This closes the back of a robot's connector box and carries its sockets, boards and brake-release buttons. Positions are in mm: across from the middle, then up from the base's feet.

- Box rim: 285.6 × 157.6 outside, centred at (0, 108); M6 threads at (±134, 38) and (±134, 178)
- Power socket at (−28, 116): body 35 × 69, M4 screws at ±16, ±41.5 from there
- Signal socket at (70, 155): body 22 round, M3 screws at ±13, ±13
- Battery at (−28, 48): M3 screws at ±32 across
- Board one at (66, 88): M3 posts at ±51, ±37
- Board two at (−92, 108): M3 posts at ±23, ±61

Board two stands 12 mm behind the plate. Its six 10 mm buttons, 16 mm long, are 19 mm apart upward, centred at (−108, 108). A knock must not press them. Plugs are pushed in by hand. Dusty hall; 600 a year.

Everything here is a hole in a flat sheet, so I laser-cut it from S235 and tap it, with no bends.

The buttons settle the thickness. They stand 16 mm from a board that sits 12 mm back, so a 4 mm plate leaves them flush: a finger can press one, but a passing trolley can't. Their holes are 11 mm, for half a millimetre of play all round. Left open, those six rings would let the hall's dust in to the boards, so I cover the whole row from outside with a soft self-adhesive polyurethane film, 0.2 mm thick and 22 × 114 mm, centred at (−108, 108), with no adhesive in a 12 mm round over each button. Stuck to a button, it could keep it from going down, or hold it down and its brake open. A finger presses the buttons through the film.

At 4 mm the plate also holds its own threads, nearly six turns for the power socket's M4 and eight for the M3 screws. Sockets and battery need no nuts behind. The board posts and the four box screws get clearance holes.

The outline follows the box rim, with rounded corners. The power window is 36 × 70 mm, half a millimetre clear of the socket's body on each side.

It is tumbled to take the edge off, then powder-coated with the threads masked. The film goes on last, on the clean coat.

CAD program (build123d, mm):

```python
"""Connector plate."""

import math
from dataclasses import dataclass
from build123d import *

PITCH = {3: 0.5, 4: 0.7, 5: 0.8, 6: 1, 8: 1.25, 10: 1.5, 12: 1.75, 16: 2}
CLEAR = {3: 3.4, 4: 4.5, 5: 5.5, 6: 6.6, 8: 9, 10: 11, 12: 13.5, 16: 17.5}
SPOT = {3: 7, 4: 9, 5: 11, 6: 12, 8: 16, 10: 22, 12: 26, 16: 34}  # spot faces and counterbores
DRAFT = math.tan(math.radians(2))


def facing(way, x=0.0, y=0.0, z=0.0):
    """The plane through a point that looks along an axis. Sketches read (x, y) on z planes, (x, z) on -y and (y, z) on +x; the opposite planes mirror the second."""
    normal = [0, 0, 0]
    normal["xyz".index(way[1])] = 1 if way[0] == "+" else -1
    return Plane(origin=(x, y, z), x_dir=(0, 1, 0) if way[1] == "x" else (1, 0, 0), z_dir=normal)


def grid(u, v):
    return [(a, b) for a in u for b in v]


def box_corners(u0, u1, v0, v1, r):
    return [(u0, v0, r), (u1, v0, r), (u1, v1, r), (u0, v1, r)]


def outline(corners, plane=Plane.XY, inset=0.0):
    """A face through anticlockwise corners (u, v, radius), with every side moved in by inset."""
    flat, edges, ends = [Vector(*c[:2]) for c in corners], [], []
    for k, corner in enumerate(corners):
        come, go = (flat[k] - flat[k - 1]).normalized(), (flat[(k + 1) % len(flat)] - flat[k]).normalized()
        turn = math.atan2(come.cross(go).Z, come.dot(go))
        inward = Vector(-(come + go).Y, (come + go).X).normalized()
        tip = flat[k] + inward * (inset / math.cos(turn / 2))
        r = max(corner[2] - math.copysign(1, turn) * inset, min(corner[2], 2)) if len(corner) > 2 and corner[2] else 0
        leg = r * math.tan(abs(turn) / 2)
        ends.append((tip - come * leg, tip + inward * math.copysign(r / math.cos(turn / 2) - r, turn), tip + go * leg))
    for k, (first, middle, last) in enumerate(ends):
        if (last - first).length > 1e-6:
            edges.append(Edge.make_three_point_arc(first, middle, last))
        if (ends[(k + 1) % len(ends)][0] - last).length > 1e-6:
            edges.append(Edge.make_line(last, ends[(k + 1) % len(ends)][0]))
    return plane * Face(Wire(edges))


def turned(profile, plane=Plane.XY):
    """A half section of corners (r, w, radius), revolved about the plane's normal."""
    with BuildPart() as body:
        revolve(outline(profile, Plane(plane.origin, plane.x_dir, -plane.y_dir)), Axis(plane.origin, plane.z_dir))
    return body.part


@dataclass
class Holes:
    """Like holes, entering a face. kind: drill, ream or tap; spot: diameter of a spot face, cut down to the face from sunk above it."""

    face: Plane
    at: list
    d: float
    depth: float
    kind: str = "drill"
    through: bool = False
    spot: float = 0
    sunk: float = 0
    pitch: float = 0

    @property
    def lead(self):
        return self.pitch or PITCH[self.d]

    @property
    def drill(self):
        steps = 20 if self.d < 14 else 4  # stock drills to the millimetre
        return {"drill": self.d, "ream": self.d - max(0.15, 1 / steps)}.get(self.kind) or round((self.d - self.lead) * steps) / steps

    @property
    def drilled(self):
        return self.depth + (0 if self.through or self.kind == "drill" else 1 if self.kind == "ream" else 3 * self.lead)

    def places(self, lift=0.0):
        return [self.face.location * Pos(u, v, lift) for u, v in self.at]

    def tools(self):
        full = self.depth if self.kind == "tap" else self.drilled
        profile = [(self.d / 2, -full), (self.d / 2, 0)]
        profile += [(self.spot / 2, 0), (self.spot / 2, self.sunk), (0, self.sunk)] if self.spot else [(0, 0)]
        if self.drilled > full:
            profile = [(self.drill / 2, -self.drilled), (self.drill / 2, -self.depth)] + profile
        hole = turned([(0, -self.drilled - (0 if self.through else 0.3 * self.drill))] + profile)
        return [place * hole for place in self.places()]

    def threads(self):
        return [{"male": False, "d": self.d, "pitch": self.lead, "from": list(a.position), "to": list(b.position)} for a, b in zip(self.places(), self.places(-self.depth)) if self.kind == "tap"]


def tapped(face, at, size, depth, **more):
    return Holes(face, at, size, depth, "tap", **more)


def bolt_holes(face, at, size, grip, sunk=0):
    return Holes(face, at, CLEAR[size], grip, through=True, spot=SPOT[size] * bool(sunk), sunk=sunk)


def machine(features):
    """Cuts named sets of holes from the piece being built."""
    add([tool for feature in features.values() for tool in feature.tools()], mode=Mode.SUBTRACT)


def flipped(points):
    """Sketch points as the opposite plane reads them."""
    return [(u, -v) for u, v in points]


BOX_RIM = box_corners(-146, 146, 26, 190, 10)
BOX_DEPTH = 91
PANEL_SCREWS = grid((-134, 134), (38, 178))
PANEL_T = 4
PANEL_OUT = facing("+z", z=PANEL_T)
POWER_AT, SIGNAL_AT, BATTERY_AT = (-28, 116), (70, 155), (-28, 48)
POWER_SCREWS, SIGNAL_SCREWS, BATTERY_SCREWS = grid((-16, 16), (-41.5, 41.5)), grid((-13, 13), (-13, 13)), grid((-32, 32), (0,))  # power: size 10B bulkhead housing
POWER_WINDOW, SIGNAL_HOLE = (36, 70), 23
MEASURING_AT, MEASURING_SIZE = (66, 88), (112, 84)
BRAKE_AT, BRAKE_SIZE = (-92, 108), (56, 132)
BUTTON_X, BUTTON_PITCH, BUTTON_D = -16, 19, 10
BUTTONS = [(BUTTON_X, BUTTON_PITCH * (k - 2.5)) for k in range(6)]


def about(centre, points):
    return [(centre[0] + u, centre[1] + v) for u, v in points]


def board_holes(size):
    return grid((5 - size[0] / 2, size[0] / 2 - 5), (5 - size[1] / 2, size[1] / 2 - 5))


PANEL_CUTS = {
    "box": bolt_holes(PANEL_OUT, PANEL_SCREWS, 6, PANEL_T),
    "standoffs": bolt_holes(PANEL_OUT, about(MEASURING_AT, board_holes(MEASURING_SIZE)) + about(BRAKE_AT, board_holes(BRAKE_SIZE)), 3, PANEL_T),
    "buttons": Holes(PANEL_OUT, about(BRAKE_AT, BUTTONS), BUTTON_D + 1, PANEL_T, through=True),  # a film stuck over the row, which isn't drawn, keeps dust out
    "signal": Holes(PANEL_OUT, [SIGNAL_AT], SIGNAL_HOLE, PANEL_T, through=True),
    "power screws": tapped(PANEL_OUT, about(POWER_AT, POWER_SCREWS), 4, PANEL_T, through=True),
    "signal screws": tapped(PANEL_OUT, about(SIGNAL_AT, SIGNAL_SCREWS), 3, PANEL_T, through=True),
    "battery": tapped(facing("-z"), flipped(about(BATTERY_AT, BATTERY_SCREWS)), 3, PANEL_T, through=True),
}

with BuildPart() as plate:
    extrude(outline(BOX_RIM, inset=BOX_DEPTH * DRAFT), PANEL_T)
    with BuildSketch(), Locations(POWER_AT):
        RectangleRounded(*POWER_WINDOW, 2)
    extrude(amount=PANEL_T, mode=Mode.SUBTRACT)
    machine(PANEL_CUTS)

result = plate.part
```
